This part holds a curved display in a small robot's head and joins the display, neck and hood.

Datum: the display's upright axis of curvature, at the height of the neck's shelf; front is -y.
- Display: flexible, 1.2 mm thick, 25 g, glued on. Its face has a 58 mm radius, is 104 mm wide across the chord, runs from z = 9.5 to 91.5, and has 12 mm top corners. Its plug is behind it at x = 0, z = 22.5.
- Neck shelf at z = 0, with pilot holes for 2.9 mm tapping screws at x = ±20, y = -15.5 and 1.
- Hood: its screw pads stand at z = 5, over x = ±47 outward and y = -10 to 8. Screws come up from below at x = ±51, y = -6 and 4.
- The hood's front opening is 115 mm wide, with its brow at z = 92.
- Loads are the hood's weight and knocks by hand. Two a year.

A thin display needs backing over its whole curve, or a fingertip will crease it. So the frame is a 2 mm wall bent to a 56.8 mm radius, the display's own back, with the same width and top corners. That curve, a floor and a ledge in one piece suit sintered PA12, with no tooling for two a year.

The display stands on a sill at z = 9.5. The sill comes 1 mm further forward than the display's face, so it covers the lower edge and sets the height while the glue cures. A 12 mm hole behind the display lets the plug through. Left open, it would leave a 12 mm circle of the display without backing, where a fingertip could crease it. So once the plug is through and the display's glue has cured, the hole is filled from behind with epoxy putty, level with the back of the wall. It is pressed in lightly, with a palm against the display's face so that this doesn't bulge. The putty takes the display's curve and closes round the lead, and the plug stays free behind it. A fingertip's 50 N puts 0.7 MPa on the 75 mm² round the hole's edge, which epoxy holds on the rough face of sintered PA12. A flat disc would touch the display at two edges and stand 0.3 mm off it in the middle.

The floor is 5 mm thick and fills the space between shelf and hood pads. It takes all eight screws in 3.4 mm holes. Behind y = 9 it is cut away, since nothing is fixed there.

CAD program (build123d, mm):

```python
"""Screen frame. The display's axis stands at x = 0, y = 15, and the neck's shelf lies at z = 553.5."""

import math
from build123d import *

CLEAR = {2: 2.2, 2.5: 2.7, 3: 3.4, 4: 4.5}
HOOD_BROW = 645.5
HOOD_SCREWS, HOOD_PAD = [(51, 9), (51, 19)], ((47, 76), (5, 23), 9)
SCREEN_R, SCREEN_Y, SCREEN_HALF, SCREEN_LOW, SCREEN_THICK, SCREEN_CORNER = 58, 15, 52, 563, 1.2, 12
SCREEN_LEAD_Z = 576
FRAME_LOW, FRAME_FLOOR, FRAME_WALL = 553.5, 5, 2
FRAME_SCREWS = [(20, -0.5), (20, 16)]
Y = Vector(0, 1, 0)
Z = Vector(0, 0, 1)
BASE = (Align.CENTER, Align.CENTER, Align.MIN)


def outline(*corners):
    """A flat shape through corners (x, y) or (x, y, radius)."""
    points, runs = [Vector(c[0], c[1]) for c in corners], []
    for k, p in enumerate(points):
        r = corners[k][2] if len(corners[k]) > 2 else 0
        u, v = (points[k - 1] - p).normalized(), (points[(k + 1) % len(points)] - p).normalized()
        half = math.acos(max(-1, min(1, u.dot(v)))) / 2
        runs.append([p + u * (r / math.tan(half)), p + (u + v).normalized() * (r / math.sin(half) - r), p + v * (r / math.tan(half))] if r else [p])
    return closed(runs)


def closed(runs):
    edges = []
    for run, following in zip(runs, runs[1:] + runs[:1]):
        if len(run) == 3:
            edges.append(Edge.make_three_point_arc(*run))
        if (run[-1] - following[0]).length > 1e-6:
            edges.append(Edge.make_line(run[-1], following[0]))
    return Face(Wire(edges))


def mirrored(corners):
    """Corners on one side of the y axis, followed by their mirror images."""
    return [*corners, *((-c[0], *c[1:]) for c in reversed(corners))]


def prism(shape, low, high, plane=Plane.XY, mode=Mode.ADD):
    """Extrudes a flat shape from low to high along the plane's normal."""
    extrude(plane.offset(low) * shape, high - low, dir=plane.z_dir, mode=mode)


def block(xs, ys, zs, mode=Mode.ADD):
    with Locations(tuple(sum(span) / 2 for span in (xs, ys, zs))):
        Box(*(abs(b - a) for a, b in (xs, ys, zs)), mode=mode)


def bosses(points, along, d, long, mode=Mode.ADD):
    with Locations(*(Plane(Vector(p), z_dir=along) for p in points)):
        Cylinder(d / 2, long, align=BASE, mode=mode)


def drill(points, along, d, deep):
    bosses(points, along, d, deep, Mode.SUBTRACT)


def on(points, z):
    return [(x, y, z) for x, y in points]


FRONT = Plane.XZ  # sketches in (x, z), extruded along -y


def screen_band(inner, outer, half, low, high, corner):
    """A band round the screen's axis, twice half wide across the chord, with its top corners rounded to the radius corner."""
    with BuildPart() as band:
        bosses([(0, SCREEN_Y, low)], Z, 2 * outer, high - low)
        drill([(0, SCREEN_Y, low)], Z, 2 * inner, high - low)
        prism(outline((-half, low), (half, low), (half, high, corner), (-half, high, corner)), math.sqrt(outer ** 2 - half ** 2) - SCREEN_Y - 1, SCREEN_R, FRONT, Mode.INTERSECT)
    return band.part


back = SCREEN_R - SCREEN_THICK
wall = screen_band(back - FRAME_WALL, back, SCREEN_HALF, FRAME_LOW, HOOD_BROW - 0.5, SCREEN_CORNER)
sill = screen_band(back - 1, SCREEN_R + 1, SCREEN_HALF + 1, FRAME_LOW, SCREEN_LOW, 0)
with BuildPart() as frame:
    bosses([(0, SCREEN_Y, FRAME_LOW)], Z, 2 * back - 1, FRAME_FLOOR)
    block((-SCREEN_R, SCREEN_R), (HOOD_PAD[1][1] + 1, SCREEN_Y + SCREEN_R), (FRAME_LOW, SCREEN_LOW), Mode.SUBTRACT)
    add([wall, sill])
    drill([(0, SCREEN_Y, SCREEN_LEAD_Z)], -Y, 12, SCREEN_R)  # for the screen's plug; filled with epoxy putty once that is through
    drill(on(mirrored(FRAME_SCREWS + HOOD_SCREWS), FRAME_LOW), Z, CLEAR[3], FRAME_FLOOR)

result = frame.part
```
